A left knee housing needs a cover that keeps room for a drive to be fitted later, guides a cable now, and gives a motor holder its footing.

Datum: knee axis and the housing's outer face; x rearward, y up, z outward.

- Housing: M4 threads at (4, 141), (45, 85), (4, 55) and (-49, 100); its top edge is at y 150.
- Shaft end: 7 mm across, at x 0, y 110, standing to z 12 and turning.
- Encoder on the knee axis: a boss 50 mm across at its foot, 26 mm high in all. Its 3 mm lead comes up past x -11, y 57.
- Motor holder: a flange 62 wide, centred on x -35, stands on the case at y 150. M3 screws come down at x -60 and -10, z 11. The lead leaves through its middle.

Don't stand prouder than the encoder. There is no drive load yet. Indoors, two a year.

With no drive load, the case can be light: PLA with 2 mm walls, printed on its outer face. It is 17 mm deep, which leaves 15 mm inside and clears the shaft end by 3 mm.

The outline has five corners. It takes in the four screws and comes down to a point at y 43, clear of the encoder's boss. The M4 heads are sunk 4 mm in bosses, so the face stays flush.

The holder needs more than a thin wall to stand on. Along the top edge I put a solid rail, 62 mm wide and 9 mm high, with 7 mm deep holes for the M3 threaded inserts. It reaches past the case's front corner, because the flange does.

Two notches, 12 mm wide and 10 high at the housing's face, let the lead in at the bottom and out through the rail, so it needn't be threaded through a closed hole in the case. The face carries a shallow square panel.

CAD program (OpenSCAD, mm):

```openscad
// Left motor case. x and y are the brief's; z = 0 is the housing's middle, so its outer face lies at z 19.

$fn = 96;
eps = 0.01;

LEFT = 1;
RIGHT = -1;
BAR_X = -20;
EDGE = 0.6;
CLEAR = 4.5;  // M4
CAP_HEAD = 7;  // ISO 4762, M4
INSERT = 4;  // heat-set, M3: hole
HEAD_PLAY = 0.8;
GAP = 20;
PLATE_T = 9;
PLATE_OUT = GAP / 2 + PLATE_T;
HOUSING_TOP = 150;
CASE_OUT = 36;
CASE_WALL = 2;
CASE_BOSS_D = 13;
CASE_CORNER_R = 5;
CASE_CORNERS = [[-57, HOUSING_TOP], [-57, 95], [4, 43], [57, 82], [14, HOUSING_TOP]];
CASE_SCREWS = [[4, 141], [45, 85], [4, 55], [-49, 100]];
PANEL_AT = [-4, 104];  // the sunk square in the case's face
PANEL_W = 25;
PANEL_DEPTH = 0.5;
CASE_EAR_H = 9;
LEAD_NOTCH = [-11, 57];
LEAD_NOTCH_TURN = -40;
LEAD_NOTCH_W = 12;
LEAD_NOTCH_H = 10;
FLANGE_W = 62;
FLANGE_SCREW_X = 25;  // from the holder's middle
FLANGE_SCREW_Z = 30;
MOUNT_PITCH = 30;
HOLDER_X = BAR_X - MOUNT_PITCH / 2;

CASE_HEAD_Z = CASE_OUT - 4;
side = LEFT;

depth = CASE_OUT - PLATE_OUT;

// The rail squares off the corner above the holder.
module outline() {
    offset(r = CASE_CORNER_R) offset(delta = -CASE_CORNER_R) polygon(CASE_CORNERS);
}

module body() {
    translate([0, 0, PLATE_OUT]) hull() {
        linear_extrude(depth - EDGE) outline();
        linear_extrude(depth) offset(delta = -EDGE) outline();
    }
}

module panel() {
    translate([PANEL_AT[0] - PANEL_W / 2, PANEL_AT[1] - PANEL_W / 2, CASE_OUT - PANEL_DEPTH])
        cube([PANEL_W, PANEL_W, PANEL_DEPTH + eps]);
}

// room for a later drive
module room() {
    translate([0, 0, PLATE_OUT - eps])
        linear_extrude(depth - CASE_WALL + eps)
            difference() {
                offset(delta = -CASE_WALL) polygon(CASE_CORNERS);
                for (at = CASE_SCREWS)
                    translate(at) circle(CASE_BOSS_D / 2 + 1);
            }
}

// the rail that takes the holder's flange
module rail() {
    translate([HOLDER_X - FLANGE_W / 2, HOUSING_TOP - CASE_EAR_H, PLATE_OUT])
        cube([FLANGE_W, CASE_EAR_H, depth]);
}

// ways for the encoder's lead
module lead_notches() {
    translate([0, 0, PLATE_OUT - eps])
        linear_extrude(LEAD_NOTCH_H + eps) {
            translate(LEAD_NOTCH) rotate(LEAD_NOTCH_TURN)
                square(LEAD_NOTCH_W, center = true);
            translate([HOLDER_X, HOUSING_TOP - CASE_EAR_H / 2])
                square(LEAD_NOTCH_W, center = true);
        }
}

module case_screw_holes() {
    for (at = CASE_SCREWS) translate(at) {
        translate([0, 0, PLATE_OUT - eps])
            cylinder(d = CLEAR, h = depth + 2 * eps);
        translate([0, 0, CASE_HEAD_Z])
            cylinder(d = CAP_HEAD + HEAD_PLAY, h = CASE_OUT - CASE_HEAD_Z + eps);
    }
}

module flange_screw_holes() {
    for (way = [-1, 1])
        translate([HOLDER_X + way * FLANGE_SCREW_X, HOUSING_TOP + eps, FLANGE_SCREW_Z])
            rotate([90, 0, 0])
                cylinder(d = INSERT, h = CASE_EAR_H - 2 + eps);
}

module case() {
    difference() {
        union() {
            difference() {
                body();
                panel();
                room();
            }
            rail();
        }
        lead_notches();
        case_screw_holes();
        flange_screw_holes();
    }
}

if (side == RIGHT)
    mirror([1, 0, 0]) case();
else
    case();
```
